- The inner half of a drone's arm, between its body and a folding hinge. Distances run from the craft's centre along the arm.
- Body socket: from a stop at 61 to a face at 142, for a 27 mm square section with R9 corners. M3 x 8 screws enter from above and below at 80 and 110, and their tips reach 10.5 mm from the axis.
- Hinge socket: same section, from 262 to a stop at 313. M3 x 8 screws enter from above and both sides at 280 and 303, with tips 10.1 mm from the axis.
- Inside: a 9 mm harness coiled to 20 mm across.
- Load: 120 N upward at 700 for seconds, 41 N lasting.
- Rain and mud. 6,000 a year.

The sockets set the outside, so wall and material are the choice. The screws enter from outside and no nut can be reached within, so the wall itself must hold their threads. At 3 mm it gives M3 one diameter of thread. The 21 mm bore that remains passes the 20 mm coil.

Bending at the body's face is 120 x 558 = 67 N m. The section modulus is 1,580 mm3, so the stress is 42 MPa. At the holes at 110, even with no help from the socket, it is 71 N m on 1,387 mm3, or 51 MPa. The lasting load gives a third of that. 6061-T6 carries both with ease.

The section is extruded and sawn to 252 mm, which fills the distance between the stops. Ten M3 threads are drilled and tapped in a jig: four at the body end and six at the hinge. The hinge end has none underneath. Anodising protects it.

The part in CadQuery (millimetres):

```python
"""Inner tube."""

import cadquery as cq

HINGE_R = 321
ROOT_SCREWS = (80, 110)
INNER_W, INNER_CORNER = 27, 9
INNER_T = 3  # one diameter of thread for the M3 screws, of which only the chamfer stands inside
INNER_FROM, INNER_TO = 61, 313  # both ends lie in sockets
HINGE_SCREWS = (-41, -18)


def tube_bar(start, end, grow=0):
    """The inner arm's section, grown all round, from x = start to x = end."""
    width = INNER_W + 2 * grow
    return (
        cq.Workplane("YZ")
        .workplane(offset=start)
        .rect(width, width)
        .extrude(end - start)
        .edges("|X")
        .fillet(INNER_CORNER + grow)
    )


hinge_xs = [HINGE_R + x for x in HINGE_SCREWS]

root_holes = (
    cq.Workplane("XY")
    .pushPoints([(x, 0) for x in ROOT_SCREWS])
    .circle(3 / 2)  # M3
    .extrude(INNER_W, both=True)
)
hinge_side_holes = (
    cq.Workplane("XZ")
    .pushPoints([(x, 0) for x in hinge_xs])
    .circle(3 / 2)
    .extrude(INNER_W, both=True)
)
hinge_top_holes = (
    cq.Workplane("XY")
    .workplane(offset=INNER_W / 4)
    .pushPoints([(x, 0) for x in hinge_xs])
    .circle(3 / 2)
    .extrude(INNER_W - INNER_W / 4)
)

result = (
    tube_bar(INNER_FROM, INNER_TO)
    .cut(tube_bar(INNER_FROM, INNER_TO, -INNER_T))
    .cut(root_holes)
    .cut(hinge_side_holes)
    .cut(hinge_top_holes)
)
```
